- Job: an upright wall across the base of a hospital robot, between the drive wheels and the battery. It also ties the frame together crosswise.
- Datum: top face of the 4 mm steel floor, on the centre line.
- Frame sides, 3 mm steel: inner faces at 230 mm to each side.
- Underside of the top plate: 162 mm up. Above this wall the plate is cut out 400 mm wide for the battery, an IP65 pack; the hatch over that opening lies 172 mm up.
- Two 3 mm wheel walls, from 90 to 93 mm each side of centre, end square on its front face.
- The tyres run outside those walls and come within 7 mm of the front face. The battery tray starts 43 mm behind the front face.
- Cable bundles up to 17 mm thick pass fore and aft between the wheel walls, on the floor and up to 120 mm above it.
- One of them, the 13 mm battery loom, is tied to this wall's rear face, 115 mm left of centre and 100 mm up, and turns into the opening from there.
- The wheels' loads go into the sides and wheel walls; this wall only steadies them.
- The base is open below: damp and dirt from mopped floors.
- 150 a year.

The wall has to close the space behind each tyre yet let the cables through in the middle. A flat sheet does both, so it is laser cut from 3 mm S235, matching the walls it is welded to, with no fold. Powder coat after welding deals with the damp.

It fills the frame: 460 mm wide and 162 mm high. Under the battery hatch a slot of 10 mm stays open above it; some spray can pass there, which the IP65 pack withstands. The cable opening is an arch, open at the bottom, so looms can be laid on the floor without threading them over an edge. It is 160 mm wide, which keeps it inside the wheel walls and leaves 10 mm of sheet beside each for the weld, 9 mm of it flat. It rises 142 mm, clear of the highest bundle, and its upper corners are R12.

The battery loom bends round the arch's left edge, 35 mm from its tie, and a sharp laser-cut edge can chafe it. So the edges are rounded to R1 all along the arch, on both faces, while the sheet is still loose; 1 mm of its thickness stays flat between them.

A 20 mm band stays above the arch. It joins the two halves, so the piece goes into the frame as one and sets both sides square.

The part in CadQuery (millimetres):

```python
"""Cross wall. Between the wheels and the battery; the leads pass under its arch. Drawn flat: y is up, from the ground, 40 mm below the top face of the steel floor; z runs aft from the front face."""

import cadquery as cq

WALL = 3
DECK_Z1 = 210
FLOOR_Z0 = 36
FLOOR_T = 4
FRAME_X = 230
FLOOR_Z = FLOOR_Z0 + FLOOR_T
SIDE_T = 3
PLATE_T = 5
PLATE_Z1 = DECK_Z1 - WALL
PLATE_Z0 = PLATE_Z1 - PLATE_T
CROSS_WALL_ARCH = (160, 182)
ARCH_EDGE_R = 1  # the battery loom bends round the arch's edge

arch = (
    cq.Workplane("XY")
    .rect(CROSS_WALL_ARCH[0], 2 * CROSS_WALL_ARCH[1])
    .extrude(SIDE_T)
    .edges("|Z")
    .fillet(12)
)

wall = (
    cq.Workplane("XY", origin=(0, FLOOR_Z, 0))
    .box(2 * FRAME_X, PLATE_Z0 - FLOOR_Z, SIDE_T, centered=(True, False, False))
    .cut(arch)
)

# The arch's edges on both faces; the outline's own edges stay square for the welds
wall = (
    wall.faces("|Z")
    .edges(
        cq.selectors.BoxSelector(
            (-CROSS_WALL_ARCH[0] / 2 - 1, FLOOR_Z, -1),
            (CROSS_WALL_ARCH[0] / 2 + 1, CROSS_WALL_ARCH[1] + 1, SIDE_T + 1),
        )
    )
    .fillet(ARCH_EDGE_R)
)

result = wall
```
